A camera tilts above a round barrel that holds its motor. This arm stands on the barrel's end, carries one side of the camera and houses the belt drive. The datum is the motor axis at the barrel's end face; distances run outward.

- Barrel: 52 mm in diameter, with three M3 threads on a 43 mm circle, one of them toward the camera.
- The 6 mm motor shaft passes through.
- Camera axis: 79.5 mm above, on an 8 mm pin in a plain bush, 10 mm outside and 5.5 mm long, pressed in from the barrel's side.
- Two pulleys with 32 mm flanges, from 6 to 21 mm out. The belt runs from 7.5 to 13.5 mm, its inside 12.8 mm from the line of centres.
- The pulleys' set screws, 18 mm out, must be reachable from the rear after assembly.
- Tilt torque 1.6 N m at peak.
- Rain must not reach the belt.
- 150 a year.

Rain and belt together ask for a closed case, so the arm is a trough, milled from 6061 plate, that a flat cover shuts. It is 24 mm deep, which leaves 3 mm beyond the pulleys.

The floor is 5.5 mm thick, the full length of the bush. Peak belt pull is only 1.6 / 0.0143 = 112 N, so stiffness is ample. The three barrel screws are countersunk in the floor.

The ends are rounded to 28 mm. With a 2.5 mm wall the inside radius is 25.5 mm, just enough to get the outer edge of the screw heads in at 24.9 mm.

The cover's two M3 threads need metal. It stands as a small island between the belt's two runs, about 2 mm clear of each, so the outline doesn't grow. Screws there can't press on a rim whose ends are 68 mm away, so the cover goes on with flange sealant all round the rim, and on the island round both screw holes; dry, it would let rain in. Two threaded holes in the rear wall line up with the pulleys' set screws and are plugged afterwards.

CAD program (CadQuery, mm):

```python
"""Belt arm. z = 0 is the barrel's middle, 28 inside its end face; x runs to the rear, y up to the camera."""

import math
import cadquery as cq


def polar(radius, angle):
    return (radius * math.cos(math.radians(angle)), radius * math.sin(math.radians(angle)))


def bolt_circle(d, count, start=0):
    return [polar(d / 2, start + 360 * k / count) for k in range(count)]


BOTH = (-1, 1)
PITCH = {2: 0.4, 2.5: 0.45, 3: 0.5, 4: 0.7, 5: 0.8, 6: 1, 8: 1.25, 12: 1, 16: 0.75}  # coarse up to M8; M12 and M16 are fine threads, not used here
CLEAR = {2: 2.4, 2.5: 2.9, 3: 3.4, 4: 4.5, 5: 5.5, 6: 6.6, 8: 9}  # ISO 273 medium
SUNK = 2.24  # ISO 10642 head over thread diameter
PRESS = 0.02  # interference of a bearing ring, bush or pin
BARREL_HALF = 28
BARREL_SCREWS = bolt_circle(43, 3, 90)
TILT_RISE, ARM_RADIUS, ARM_DEPTH, ARM_WALL = 79.5, 28, 24, 5.5
ARM_COVER_SCREWS = [(s * 6, 40) for s in BOTH]
PULLEY_Z = 34
PULLEY_PLUGS = [(y, PULLEY_Z + 12) for y in (0, TILT_RISE)]  # holes that reach the pulleys' set screws


def arm_outline(z, radius=ARM_RADIUS):
    return cq.Workplane("XY", origin=(0, TILT_RISE / 2, z)).slot2D(TILT_RISE + 2 * radius, 2 * radius, 90)


def tap(body, points, z, d, depth):
    """Blind threads, drilled two pitches deeper."""
    return (
        body.copyWorkplane(cq.Workplane("XY", origin=(0, 0, z)))
        .pushPoints(points)
        .hole(d, depth)
        .pushPoints(points)
        .hole(d - PITCH[d], depth + 2 * PITCH[d])
    )


floor, top = BARREL_HALF + ARM_WALL, BARREL_HALF + ARM_DEPTH

arm = arm_outline(BARREL_HALF).extrude(ARM_DEPTH)
arm = arm.cut(arm_outline(floor, ARM_RADIUS - 2.5).extrude(top - floor))
arm = arm.union(cq.Workplane("XY", origin=(0, 40, floor)).slot2D(12 + 9, 9).extrude(top - floor))
arm = tap(arm, ARM_COVER_SCREWS, top, 3, 8)
arm = (
    arm.copyWorkplane(cq.Workplane("XY", origin=(0, 0, floor)))
    .pushPoints([(0, 0), (0, TILT_RISE)])
    .hole(10 - PRESS, ARM_WALL)
    # Clearance holes for ISO 10642 countersunk screws.
    .pushPoints(BARREL_SCREWS)
    .cskHole(CLEAR[3], SUNK * 3, 90, ARM_WALL)
)
arm = arm.cut(
    cq.Workplane("YZ", origin=(ARM_RADIUS, 0, 0)).pushPoints(PULLEY_PLUGS).circle(4 / 2).extrude(-4)
)

result = arm
```
